On a steered field robot, this lever turns a front wheel's strut when a track rod pushes it; 40 are needed a year, left and right alike. From the strut's axis at its flange face: four M6 screws come up through the flange on a 62 mm circle, a 45.9 mm neck passes through, and 18 mm of height is free; a link 34 mm wide over its bushes, with an 18 mm round end, hinges on an 8 mm pin 48 mm ahead and 7.5 mm up, and hangs down and forward; the rod's ball sits on an M10 screw 200 mm away, 21 degrees outboard of straight ahead. The strut turns freely in its bearings and on its pillar, so the link takes the whole turning moment to the wheel, through a knee that at full droop lies 85 mm ahead of the strut's axis and 116 mm below the pin. The rod brings up to 1.43 kN, and at full bump the tyre fills the space more than 55 mm outboard, up to 105 mm ahead.

Everything lies in one plane, so the arm is a flat 15 mm plate of 7075-T7351. It is cut by water jet, as a laser's heat leaves fine cracks in this alloy's edges; then its window is milled and its holes are drilled, reamed and tapped. Bare, the alloy would pit outdoors, so the arm is anodised last, with the pin's hole and the threads plugged. Its holes go right through, so it can be turned over for the other side.

The link hinges inside the plate. A window 34.1 × 35 mm leaves a wall of 11 mm on each side, and the pin is pressed across both. That is the weakest place. At full lock 1.43 kN × 149 mm = 213 N m, or 4.7 kN in each wall, on the 7 × 11 mm left beside the pin's hole: 62 MPa. The walls' own bending brings it to about 95 MPa, a quarter of the yield.

The link's twist weighs more. The turning moment is 1.43 kN × 196 mm = 280 N m, which at full droop is 3.3 kN sideways at the knee. At 116 mm below the pin that twists the walls with 383 N m: one is pushed up and the other down with 8.5 kN, 11 mm ahead of the window's rear end. That makes 94 N m on a section of 11 × 15 mm, or about 230 MPa. In 6061-T6 that would be over four fifths of the yield, too small a margin for a steering lever. 7075-T7351 yields at about 390 MPa, 1.7 times the stress. The stronger T6 temper won't do: the pressed pin keeps the walls in tension across the plate's thickness, where 7075-T6 cracks by corrosion outdoors.

From the window a 30 mm wide bar runs forward and outboard to the ball, with a slight bend, and stays about 18 mm clear of the tyre's space. The flange screws and the ball's screw thread straight into the plate.

The part in CadQuery (millimetres):

```python
"""Steering arm."""

import math
import cadquery as cq

DOWEL_HOLE = {4: 3.97, 8: 7.97, 16: 15.97}  # reamed for a press fit on m6 pins; the link's pin is hardened, ISO 8734
ARM_CIRCLE = 62
ARM_T = 15  # plate of 7075-T7351, cut by water jet
LINK_W = 32
LINK_FLANGE = 1
LINK_Y = 48
LINK_GAP = LINK_W + 2 * LINK_FLANGE + 0.1
ARM_WINDOW, ARM_YOKE = (37, 72), (56, 90)
ARM_L = 200
ARM_SPLAY = 21
ARM_KNEE = (18, 110)
ARM_END = (ARM_L * math.sin(math.radians(ARM_SPLAY)), ARM_L * math.cos(math.radians(ARM_SPLAY)))


def slab(size, height, radius, y=0):
    """A block with round upright corners, its near side at y."""
    return (
        cq.Workplane("XY", origin=(0, y, 0))
        .box(*size, height, centered=(True, False, False))
        .edges("|Z")
        .fillet(radius)
    )


path = [(0, ARM_WINDOW[1]), ARM_KNEE, ARM_END]
tip = 15
eye = 10

arm = cq.Workplane("XY").circle(ARM_CIRCLE / 2 + 7.5).extrude(ARM_T)
arm = arm.union(slab(ARM_YOKE, ARM_T, 12))
for a, b in zip(path, path[1:]):
    dx, dy = b[0] - a[0], b[1] - a[1]
    arm = arm.union(
        cq.Workplane("XY")
        .center((a[0] + b[0]) / 2, (a[1] + b[1]) / 2)
        .slot2D(math.hypot(dx, dy) + 2 * tip, 2 * tip, math.degrees(math.atan2(dy, dx)))
        .extrude(ARM_T)
    )

arm = arm.cut(slab((LINK_GAP, ARM_WINDOW[1] - ARM_WINDOW[0]), ARM_T, 3.5, y=ARM_WINDOW[0]))
arm = arm.cut(
    cq.Workplane("YZ", origin=(-ARM_YOKE[0] / 2, LINK_Y, ARM_T / 2))
    .circle(DOWEL_HOLE[8] / 2)
    .extrude(ARM_YOKE[0])
)
arm = (
    arm.faces(">Z")
    .workplane(origin=(0, 0, ARM_T))
    .pushPoints([(0, 0)])
    .hole(46.4)
    .polarArray(ARM_CIRCLE / 2, 45, 360, 4)
    .hole(6)
    .pushPoints(path[-1:])
    .hole(eye)
)

result = arm
```
